A spray nozzle on a drone stands out beyond the end of its supply fitting. A short rigid pipe feeds it and also holds it up.

- Two sockets face each other on one axis: 12.1 mm bore, 12 mm deep, their floors 72.5 mm apart. One is in the supply fitting, which is resin, the other in the PVC nozzle body. Both joints are bonded.
- Flow 0.17 L/min of water-based spray, at up to 3 bar.
- A hand or a stalk may knock the nozzle's tip with 20 N, 65 mm along from the mouth of the supply fitting's socket and 45 mm off the pipe's axis.
- Outdoors, 5 to 40 °C.
- 20 pipes a year.

The sockets settle the outside diameter, 12 mm, and the length, 72.5 mm. Material and wall are left.

PVC can be solvent-cemented to the PVC nozzle body, and takes epoxy at the other end. The pipe is stock tube, sawn square; it needs no other work.

The knock decides the wall, since 3 bar asks for almost nothing. With an 8 mm bore the wall is 2 mm and the section modulus 136 mm³. At the socket's mouth the stress is 20 x 65 / 136 = 10 MPa, with 20 x 45 / 272 = 3 MPa of twist: about a fifth of what rigid PVC bears. The bore is still ample: 0.17 L/min passes at 0.06 m/s.

The part in CadQuery (millimetres):

```python
"""Feed pipe."""

import cadquery as cq

SMALL_PIPE_D = 12
SMALL_SOCKET_L = 12
WATER_D = 8
BRANCH_REACH = 150
FAR_NOZZLE_REACH = 240
BRANCH_HALF = 25
INLET_SEAT = 4.5
PIPE_SEAT = BRANCH_HALF - SMALL_SOCKET_L
PIPE_L = FAR_NOZZLE_REACH - BRANCH_REACH - PIPE_SEAT - INLET_SEAT
outer = SMALL_PIPE_D
inner = WATER_D
height = PIPE_L

result = cq.Workplane("XY").circle(outer / 2).circle(inner / 2).extrude(height)
```
